A plastic control housing, open at the back, sits on the front edge of a cart. This part closes it, carries its boards and joins it to the cart.
- Datum: the middle of the lower edge; x across, z up.
- The housing's rim is 180 x 134.5 mm and presses on a 4 mm wide foam seal.
- The cart's edge tube, steel, lies behind the lowest 40 mm.
- M5 screws from behind at (±77, 20), (±77, 84) and (0, 120).
- Pressed-in M3 standoffs, 4.2 holes, at (25.5 and 62.5, 49.5 and 88.5), (-64.5 and -19.5, 13), (-40 and -14, 114).
- A cable plug, 15 mm across, passes at (40, 20).
- A steel sensor bracket stands on it, its feet at z 11 to 23 and 77 to 89.
- The boards must stay wired when the housing comes off. A hand may push the top edge with 50 N.

The boards have to stay behind when the housing is removed, so the cover belongs to the cart: a flat plate welded to the edge tube, with the bracket welded on too. I cut it by laser from 1.52 mm DC01.

It has the size of the housing's rim, 180 x 134.5 with 2 mm corners, and is flat all over, which gives the foam an even face to seal on. Above the tube it stands free for 94.5 mm. A push of 50 N at the top bends it to 68 MPa at the tube, before the housing stiffens it.

The five screw holes are 5.5. The cable's hole is 17, so the plug passes without being taken apart. Two of the standoffs sit in front of the tube, where no tool reaches from behind, so all of them are pressed in before the plate is welded on. Powder coat follows, masked at the threads.

The part in CadQuery (millimetres):

```python
"""Back cover. Welded to the deck's front tube; the boards stay on it when the housing is taken off. Drawn lying flat: y here is the brief's z, and z runs forward from the tube's face."""

import cadquery as cq

SHEET = 1.52
CLEAR = {3: 3.4, 4: 4.5, 5: 5.5, 6: 6.6, 8: 9}
EDGE_H = 40
HOUSING_W = 180
HOUSING_H = 134.5
BOSS_X = 77
BOSS_ZS = (EDGE_H / 2, 84)
TOP_BOSS_Z = 120
LOOM_X = 40
LOOM_HOLE = 17
STANDOFF_D = 4.2
ANCHOR_AT = (44, 69)
ANCHOR_HOLES = [(x, y) for x in (-18.5, 18.5) for y in (-19.5, 19.5)]
HEAD_BOARD_AT = (-42, 25)
HEAD_BOARD_HOLES = [(-22.5, -12), (22.5, -12)]
RECEIVER_AT, RECEIVER_BOLT = (-27, 114), 13
SIDES = (1, -1)
HOUSING_BOSSES = [*[(s * BOSS_X, z) for z in BOSS_ZS for s in SIDES], (0, TOP_BOSS_Z)]
RECEIVER_HOLES = [(s * RECEIVER_BOLT, 0) for s in SIDES]
COVER_STANDOFFS = [(a + x, b + y) for (a, b), holes in ((ANCHOR_AT, ANCHOR_HOLES), (HEAD_BOARD_AT, HEAD_BOARD_HOLES), (RECEIVER_AT, RECEIVER_HOLES)) for x, y in holes]

result = (
    cq.Workplane("XY")
    .box(HOUSING_W, HOUSING_H, SHEET, centered=(True, False, False))
    .edges("|Z")
    .fillet(2)
    .faces(">Z")
    .workplane(origin=(0, 0, 0))
    .pushPoints(HOUSING_BOSSES)
    .hole(CLEAR[5])
    .pushPoints(COVER_STANDOFFS)
    .hole(STANDOFF_D)
    .pushPoints([(LOOM_X, EDGE_H / 2)])
    .hole(LOOM_HOLE)
)
```
